A robot's cables rise through the middle of its first joint, which is full of gear oil. This part keeps the two apart. It stands still in the base while the joint turns round it. Heights count from the floor of its seat.

- Seat in the base: 110 mm bore, 21 mm deep, open upward into the oil. Below it the cable passage is 100 mm wide. An O ring 107 × 1.5 lies in the seat's bottom corner.
- A gear with a 112 mm bore spins round the part from 125 to 215 mm.
- A lip seal for a 110 mm shaft sits in the turning frame from 238 to 250 mm and is pushed on from above. It sweeps ±170° at up to 100°/s.
- Twelve cables pass through, the thickest 16 mm, and twist with the joint.
- 1,000 a year.

The gear leaves 1 mm round a 110 mm tube, and the passage below is 100 mm wide. That settles a 5 mm wall, with the bore flush with the passage so that no cable meets a step. Drawn C45 tube has nearly this section already. Only the outside is turned, and the drawn bore stays, with a 1 mm chamfer at each end.

The foot is 110.08 mm over 21 mm, a press fit that keeps the tube from turning with the seal. A 2 mm chamfer at its end makes room for the O ring.

The tube is 260 mm long, so it ends 10 mm above the seal. Its last 7.5 mm taper by 2.5 mm in radius and open the lip gently as the seal comes down. The full diameter runs to 252.5 mm, past the seal's whole width. C45 can be hardened there and ground, so the lip doesn't cut a groove.

CAD program (CadQuery, mm):

```python
"""Guide tube."""

import cadquery as cq

LEAD_IN = 1
PRESS = 0.04
SEAL_LEAD = 3  # length to height of the cone that leads a seal's lip onto its track, DIN 3760
BASE_SEAT = 160
SUMP_DEPTH = 9
GUIDE_D, GUIDE_BORE, GUIDE_FOOT, GUIDE_LENGTH = 110, 100, 130, 260
CORNER_CHAMFER = 2


def chamfered(steps, edge=LEAD_IN):
    """The outside of a shaft from its steps (diameter, from, to), with a lead-in at both ends; a negative edge gives a bore."""
    points = [(d / 2, z) for d, start, end in steps for z in (start, end)]
    (r0, z0), (r1, z1) = points[0], points[-1]
    return [(r0 - edge, z0), (r0, z0 + abs(edge)), *points[1:-1], (r1, z1 - abs(edge)), (r1 - edge, z1)]


def seal_sleeve(d, seat, length):
    """The outside of a tube that is pressed in over its seat; the rest is a seal's track, hardened and ground."""
    tight = d / 2 + PRESS
    return [(tight - CORNER_CHAMFER, 0), (tight, CORNER_CHAMFER), (tight, seat), (d / 2, seat), (d / 2, length - 2.5 * SEAL_LEAD), (d / 2 - 2.5, length)]


GUIDE_TUBE = (seal_sleeve(GUIDE_D, BASE_SEAT - SUMP_DEPTH - GUIDE_FOOT, GUIDE_LENGTH), chamfered([(GUIDE_BORE, 0, GUIDE_LENGTH)], -LEAD_IN))


def make_turned(outside, inside):
    return (
        cq.Workplane("XZ")
        .polyline([*outside, *reversed(inside)])
        .close()
        .revolve(360, (0, 0, 0), (0, 1, 0))
    )


result = make_turned(*GUIDE_TUBE)
```
